Floor of a low indoor robot carrying 600 kg, wiped with disinfectant. Webs welded on top take the bending. 150 a year.

Datum: midway between drive wheels, x left, y back, mm. Mirror every x except those marked L.

Edge rails: x 296; front y −624, corner radius 56.5; back y 592, radius 12.

Keep free: drive units beyond x 92, y −90 to 80; motors x 92–180, forward to y −135; castors sweeping 67 round (205,±440); 36 mm sockets at (160,±325); camera view at (0,0); spanner at (0,88). Battery over (0,−195) and motor over (0,320) need air.

M6 from below, heads flush: (141,±254) (179,±254) (141,±346) (179,±346) (160,±265) (72,48) (72,478) (186,±150) (205,−108) (205,345) L(248,−533.5) and its diagonal opposite.

M5 from above: (60,−37) (60,−353) (44,−597).

M4 from above: (55,−522) (55,−388) (31,388) (31,502) (57,545) (25,55) (70,0) L(108,548) L(222,548) L(124,116) L(124,220).

Gearmotor, M5 from below: (45,161) (45,231), shifting 20 forward, 2 back.

The webs carry the bending, so the screws set the thickness. A flush M6 head needs a countersink 13.4 wide and 3.4 deep, which fits in 4 mm sheet but not in 3. The same 4 mm gives M4 and M5 threads five or more turns, so the equipment above needs no nuts.

Stainless 304 stands the disinfectant without paint. With this many openings and no bends, laser cutting makes the whole outline in one go, and tapping and countersinking follow.

Each wheel bay is open to the side, with inner corners of radius 10. Castor openings have a radius of 73, which leaves 6 round the sweep. The sockets get 38 mm holes and the camera 50. The battery breathes through an opening of 110 x 210, the motor through one of 110 x 110. The gearmotor's screws run in slots 5.5 wide whose end centres lie 22 apart, the whole of its shift. A slot of 60 x 12 lets the spanner in.

The model, in FreeCAD:

```python
"""Floor plate. Its underside lies at z = 0."""

import math

import FreeCAD as App
import Part
from FreeCAD import Vector

HALF_W, HALF_L = 297.5, 583  # outer faces of the walls
SKIN = 1.5  # sheet of the shell
CORNER_R = 12  # inside radius of the wall corners
INNER_W = HALF_W - SKIN
NOSE_Y = 625.5
NOSE_R = 56.5
TAIL_Y = 593.5  # rear face of the shell's lower ledge, one sheet behind this floor's edge
SCANNER_IN = 95
CRADLE_PILLARS = [(0, -25)]
LIDAR_Y = -588
RISER_SCREWS = [(-44, -9), (44, -9)]
FLOOR_T = 4
CROSS_Y = 95
BAY_X = 92
BAY_Y = (-90, 80)
MOTOR_BAY = (180, -135)  # the bay runs on under the wheel's motor, to this x and y
BRIDGE_SPAN = 148
ARM_X = 205
BUFFER_Y = (-108, 345)
CASTOR_Y = 440
SCREW_X, SCREW_Y, POST_OFFSET = 160, 325, 60
SOCKET_BORE = 38
FOOT_SCREWS = [(x, y) for x in (-21, 71) for y in (-19, 19)]
DRIVE_Y = 183
SLIDE_SCREWS = [(x, y) for x in (-45, 45) for y in (-22, 48)]
SLIDE_TRAVEL = (-20, 2)  # forward it takes up 33 of chain, which is more than the two links that a worn one is shortened by
GUIDE_X = 186
GUIDE_PILLAR_Y = 150
BATTERY_Y, BATTERY, BATTERY_LEDGE = -195, (168, 250, 205), (15, 22)
RETAINER_SCREWS = [(-60, 18), (60, 18)]
GANTRY_SCREW_X = 70
TRAY_PILLARS = [(x, y) for x in (-72, 72) for y in (48, 478)]
COMPUTER_AT = (0, -455)
COMPUTER_EARS = [(x, y) for x in (-55, 55) for y in (-67, 67)]
CONVERTER_AT = [(-31, 445), (31, 445)]
CONVERTER_EARS = [(0, -57), (0, 57)]
RADIO_AT = (0, 545)
RADIO_EARS = [(-57, 0), (57, 0)]
RELAY_AT = (124, 168)
RELAY_EARS = [(0, -52), (0, 52)]
STANDBY_AT = (165, 548)
GYRO_AT = (0, 55)
GYRO_EARS = [(-25, 0), (25, 0)]
CLEAR = {2: 2.1, 3: 3.4, 4: 4.5, 5: 5.5, 6: 6.6, 8: 9}
SUNK_HEAD = 2.24  # ISO 10642: head over thread diameter
SIDES = (1, -1)  # left, right
UP = Vector(0, 0, 1)
HALF_TURNS = [0, 180]


def outline(points):
    """A square-cornered outline, as thick as the floor; a third number rounds that corner."""
    corners = []
    for i, (x, y, *r) in enumerate(points):
        p = Vector(x, y, 0)
        if r:
            back = (Vector(*points[i - 1][:2], 0) - p).normalize() * r[0]
            ahead = (Vector(*points[(i + 1) % len(points)][:2], 0) - p).normalize() * r[0]
            corners.append([p + back, p + (back + ahead) * (1 - math.sqrt(0.5)), p + ahead])
        else:
            corners.append([p])
    edges = []
    for a, b in zip(corners, corners[1:] + corners[:1]):
        if len(a) == 3:
            edges.append(Part.Arc(*a).toShape())
        edges.append(Part.LineSegment(a[-1], b[0]).toShape())
    return Part.Face(Part.Wire(edges)).extrude(UP * FLOOR_T)


def rounded(x, y, width, length, r):
    """A rounded rectangle centred on x, y."""
    w, h = width / 2, length / 2
    return outline([(x - w, y - h, r), (x + w, y - h, r), (x + w, y + h, r), (x - w, y + h, r)])


def slot(a, b, r):
    """A slot between the centres a and b of its ends."""
    along = (b - a).normalize() * r
    side = Vector(-along.y, along.x, 0)
    edges = [
        Part.LineSegment(a - side, b - side).toShape(),
        Part.Arc(b - side, b + along, b + side).toShape(),
        Part.LineSegment(b + side, a + side).toShape(),
        Part.Arc(a + side, a - along, a - side).toShape(),
    ]
    return Part.Face(Part.Wire(edges)).extrude(UP * FLOOR_T)


def holes(points, r):
    return [Part.makeCylinder(r, FLOOR_T, p) for p in points]


def sunk(d, deep, p):
    """A countersunk hole for an ISO 10642 screw, its head at p on the underside."""
    r, head_r = CLEAR[d] / 2, SUNK_HEAD * d / 2
    sink = head_r - r  # 90 degree head
    head = Part.makeCone(head_r, r, sink, p)
    return head.fuse(Part.makeCylinder(r, deep - sink, p + UP * sink))


def at(x, y, turn=0):
    return App.Placement(Vector(x, y, 0), App.Rotation(UP, turn))


def corner(sx, sy):
    """Under a sharp corner of the shell, y along the diagonal inward."""
    return at(sx * HALF_W, sy * HALF_L, math.degrees(math.atan2(sx, -sy)))


def spots(places, points):
    """Those points in each of those places."""
    return [place * at(x, y) for place in places for x, y in points]


ORIGIN = [at(0, 0)]
LIFT_DRIVE = at(0, DRIVE_Y)
CASTORS = [at(s * ARM_X, y) for y in (-CASTOR_Y, CASTOR_Y) for s in SIDES]
BUFFERS = [(s * ARM_X, y) for s in SIDES for y in BUFFER_Y]
COLUMN_AT = [(SCREW_X, -SCREW_Y), (SCREW_X, SCREW_Y), (-SCREW_X, SCREW_Y), (-SCREW_X, -SCREW_Y)]
COLUMNS = [at(x, y, math.copysign(90, -y)) for x, y in COLUMN_AT]  # x toward the guide post
POSTS = spots(COLUMNS, [(POST_OFFSET, 0)])
SCAN_CORNERS = [corner(1, -1), corner(-1, 1)]
SCANNERS = spots(SCAN_CORNERS, [(0, SCANNER_IN)])
RETAINERS = spots([at(0, BATTERY_Y, turn) for turn in HALF_TURNS], [(0, BATTERY[1] / 2 + BATTERY_LEDGE[0])])
GUIDE_PILLARS = spots(ORIGIN, [(s * GUIDE_X, way * GUIDE_PILLAR_Y) for s in SIDES for way in (-1, 1)])
PILLAR_FEET = spots(SCANNERS, CRADLE_PILLARS) + GUIDE_PILLARS + spots(ORIGIN, TRAY_PILLARS)
FLOOR_SUNK = spots(COLUMNS, FOOT_SCREWS) + POSTS + PILLAR_FEET + spots(ORIGIN, BUFFERS)
FLOOR_M5 = spots(RETAINERS, RETAINER_SCREWS) + spots([at(0, LIDAR_Y)], RISER_SCREWS)
CASE_EARS = (spots([at(*COMPUTER_AT)], COMPUTER_EARS) + spots([at(*p) for p in CONVERTER_AT], CONVERTER_EARS)
             + spots([at(*RADIO_AT), at(*STANDBY_AT)], RADIO_EARS) + spots([at(*GYRO_AT)], GYRO_EARS) + spots([at(*RELAY_AT)], RELAY_EARS))
GANTRY_FEET = spots(ORIGIN, [(s * GANTRY_SCREW_X, 0) for s in SIDES])


def plan(places):
    """Where those places lie, seen from above."""
    return [p.Base for p in places]


RAIL_NOSE = NOSE_Y - SKIN
RAIL_TAIL = TAIL_Y - SKIN

floor = outline([(-INNER_W, -RAIL_NOSE, NOSE_R), (INNER_W, -RAIL_NOSE, NOSE_R), (INNER_W, RAIL_TAIL, CORNER_R), (-INNER_W, RAIL_TAIL, CORNER_R)])

openings = []
for s in SIDES:  # wheels and their gearboxes
    openings.append(outline([
        (s * BAY_X, BAY_Y[1], 10),
        (s * BAY_X, MOTOR_BAY[1], 10),
        (s * MOTOR_BAY[0], MOTOR_BAY[1], 10),
        (s * MOTOR_BAY[0], BAY_Y[0]),
        (s * HALF_W, BAY_Y[0]),
        (s * HALF_W, BAY_Y[1]),
    ]))
openings += holes(plan(CASTORS), BRIDGE_SPAN / 2 - 1)
openings += holes(plan(COLUMNS), SOCKET_BORE / 2)
openings += holes(plan(ORIGIN), 25)  # the floor camera looks through here
openings.append(rounded(0, BATTERY_Y, 110, 210, 20))  # air for the battery
openings.append(rounded(0, 320, 110, 110, 20))  # air for the lift motor
for p in plan(spots([LIFT_DRIVE], SLIDE_SCREWS)):  # the chain is tightened from below
    openings.append(slot(p + Vector(0, SLIDE_TRAVEL[0], 0), p + Vector(0, SLIDE_TRAVEL[1], 0), CLEAR[5] / 2))
openings.append(slot(Vector(-24, CROSS_Y - 7, 0), Vector(24, CROSS_Y - 7, 0), 6))  # for a spanner on the draw screw
openings += holes(plan(FLOOR_M5), 5 / 2)
openings += holes(plan(CASE_EARS + GANTRY_FEET), 4 / 2)
openings += [sunk(6, FLOOR_T, p) for p in plan(FLOOR_SUNK)]

result = floor.cut(openings).removeSplitter()
Part.show(result)
```
